- Gives a thin-walled drone hull a thread for an M2.5 screw from below, in the corner between side wall and belly. Six hold the hatch, two a mount.
- Datum: screw axis at the belly's outer face; y outboard, z up into the hull.
- Hull: 0.9 mm polycarbonate. The side wall's outer face is at y 4.7; the corner's inside radius is 3.1 mm. The belly's rim ends at y −3.3, where a battery passes.
- The side wall has 2.4 mm holes at z 8, 5 mm either side of the axis.
- The thrower grips the hatch: the 1.8 kg aircraft at 5 g may hang on two lugs, 44 N each.
- The hatch screw is undone at every battery change.
- Wet, salty. 800 a year.

A screw that is undone at every battery change needs a metal thread, and 0.9 mm of polycarbonate can't hold one. So each lug is a small ASA block round a melted-in brass insert.

It fills the corner: 6.8 mm wide, stopping 0.2 mm short of the rim's edge so the battery slides past, and 0.1 mm off the walls. That leaves 1.4 mm beside the insert's hole on the battery's side. The edge in the hull's corner is rounded to 3.4 mm, so the block doesn't ride up on the corner. The rounding cuts into the hole's outboard wall, though: that wall starts from nothing at the insert's lower end, z 1.3, and reaches 1.4 mm only at z 2.5. The 2.8 mm of insert above that carry the 44 N at about 1.4 MPa of shear, which ASA bears easily.

Two 2.2 mm thread-forming screws through the side wall hold it, so a damaged lug can be replaced. At 44 N each screw bears with 22 N on the 0.9 mm wall, about 11 MPa. They sit 5 mm to either side of the insert, which makes the block 16 mm long, and it rises to z 11.5 to give them cover.

Printed: it is tiny, and dozens fit on one plate.

The part in CadQuery (millimetres):

```python
"""Hatch lug. Screwed into the corner of side wall and rim"""

import cadquery as cq

GLUE = 0.1  # here the gap to the hull's walls; the lug is screwed, not bonded
TAP_PILOT = 1.75  # for 2.2 thread-forming screws
INSERT_LENGTH, INSERT_HOLE = 4, {2.5: 3.4, 3: 3.9}  # knurled heat-set inserts, 3.5 and 4 across
HULL_WIDTH, HULL_WALL, HULL_EDGE = 95, 0.9, 4
BAY_WIDTH = 79
LUG_Y = 42.8
LUG_LENGTH, LUG_HEIGHT, LUG_SCREW_PITCH, LUG_SCREW_Z = 16, 11.5, 10, 8

LUG_FLOOR, LUG_INSERT_Z = HULL_WALL + GLUE, 1.3

inner, outer = BAY_WIDTH / 2 - LUG_Y + 0.2, HULL_WIDTH / 2 - LUG_Y - LUG_FLOOR

insert_hole = (
    cq.Workplane("XY")
    .circle(INSERT_HOLE[2.5] / 2)
    .extrude(LUG_INSERT_Z + INSERT_LENGTH + 1.5)
)
screw_holes = (
    cq.Workplane("XZ")
    .pushPoints([(k * LUG_SCREW_PITCH / 2, LUG_SCREW_Z) for k in (-1, 1)])
    .circle(TAP_PILOT / 2)
    .extrude(5, both=True)
)

result = (
    cq.Workplane("XY")
    .box(LUG_LENGTH, outer - inner, LUG_HEIGHT - LUG_FLOOR, centered=(True, False, False))
    .translate((0, inner, LUG_FLOOR))
    .edges(">Y and <Z")
    .fillet(HULL_EDGE - HULL_WALL + 0.3)
    .cut(insert_hole)
    .cut(screw_holes)
)
```
